- Holds one small air gripper below a gripper frame that dips into a carton. Twelve per machine, 1,200 a year.
- Heights are from the carton's underside, at the moment of placing.
- Gripper: top face at 187 mm, 30 × 52 mm, with two M6 threads 15 mm deep at (−6.5, −6.5) and (6.5, 6.5) from its middle. It must not turn.
- Frame: a flat plate 9.5 mm thick above the hanger, reaching 220 mm from the carton's middle.
- Carton: inside half-length 215 mm up to 208 mm; above that the end flaps lean out by 22 mm over 90 mm. Keep the frame at least 5 mm clear of them.
- The next gripper is 60 mm away.
- Load: under 1 kg, with quick starts and stops.

The length comes from the carton. For 5 mm of clearance the flaps must have leaned out by 10 mm, which happens 41 mm above the fold, at 249 mm. The gripper's top is at 187 mm, so the hanger needs at least 62 mm. I make it 68 mm, which leaves the frame about 6 mm.

The load is next to nothing, so a plain block of aluminium does. With 1,200 a year, each one should be a saw cut and two holes: 25.4 mm square bar, drilled in a jig.

Both 6.6 mm holes run right through. Long M6 screws pass from the frame through the hanger into the gripper and clamp all three together, so the hanger needs no threads. Two screws on a diagonal stop the gripper turning and leave 2.9 mm of wall outside each hole. At ten diameters deep the holes are drilled from both ends, to meet in the middle. Powder coat finishes it.

The part in build123d (millimetres):

```python
"""Head hanger. z = 0 is its lower end, on the gripper's top face, 187 mm above the carton's underside."""

from collections import namedtuple
from build123d import *

PLUG_D = 14
HANGER = 25.4
HANGER_L = 68
HEAD_BOLTS = [(-6.5, -6.5), (6.5, 6.5)]
X = Vector(1, 0, 0)
Z = Vector(0, 0, 1)
CUT = Mode.SUBTRACT
PITCH = {3: 0.5, 4: 0.7, 5: 0.8, 6: 1, 8: 1.25, 10: 1.5, 12: 1.75, PLUG_D: 1.5, 16: 2, 20: 2.5}
CLEAR = {3: 3.4, 4: 4.5, 5: 5.5, 6: 6.6, 8: 9, 10: 11, 12: 13.5, 16: 17.5, 20: 22}
Drilling = namedtuple("Drilling", "at way d depth kind")


def frame(at, way, across=None):
    """A plane at a point with its normal along way; its x lies along the product's X, or along Z if the normal does."""
    return Plane(Vector(at), x_dir=across or (Z if abs(way.X) > 0.999 else X - way * way.X), z_dir=way)


def holes(points, way, d, depth, kind="through"):
    """kind: through, blind, flat (counterbore or spot face), ream, dowel (reamed, blind), tap (blind) or tap through."""
    return [Drilling(Vector(p), way, d, depth, kind) for p in points]


def tap_drill(hole):
    """Diameter and depth of the core hole under a thread."""
    return round(hole.d - PITCH[hole.d] + 0.01, 1), hole.depth + 3 * PITCH[hole.d]


def spun(profile, plane=Plane.XY):
    """The solid of a (radius, height) profile about the plane's normal."""
    return plane.location * Solid.revolve(Face(Wire.make_polygon([(r, 0, h) for r, h in profile])), 360, Axis.Z)


def drill(rows):
    """Cuts the drilled, reamed and tapped holes of a table."""
    for kind in dict.fromkeys(h.kind for h in rows):
        cutters = []
        for h in (h for h in rows if h.kind == kind):
            r, end = h.d / 2, h.depth
            if kind in ("tap", "dowel"):
                core, deep = tap_drill(h) if kind == "tap" else (h.d - 0.2, end + 0.5)
                foot = [(r, end), (core / 2, end), (core / 2, deep), (0, deep + 0.3 * core)]
            else:
                foot = [(r, end), (0, end + 0.6 * r * (kind == "blind"))]
            cutters.append(spun([(0, -0.01), (r, -0.01), *foot], frame(h.at, h.way)))
        add(cutters, mode=CUT)


def block(x0, x1, y0, y1, z0, z1, mode=Mode.ADD):
    with Locations(((x0 + x1) / 2, (y0 + y1) / 2, (z0 + z1) / 2)):
        Box(abs(x1 - x0), abs(y1 - y0), abs(z1 - z0), mode=mode)


HANGER_HOLES = [h for z, way in ((0, Z), (HANGER_L, -Z)) for h in holes([(*p, z) for p in HEAD_BOLTS], way, CLEAR[6], HANGER_L / 2 + 1)]
w = HANGER
h = HANGER
length = HANGER_L
rows = HANGER_HOLES

with BuildPart() as piece:
    block(-w / 2, w / 2, -h / 2, h / 2, 0, length)
    drill(rows)

result = piece.part
```
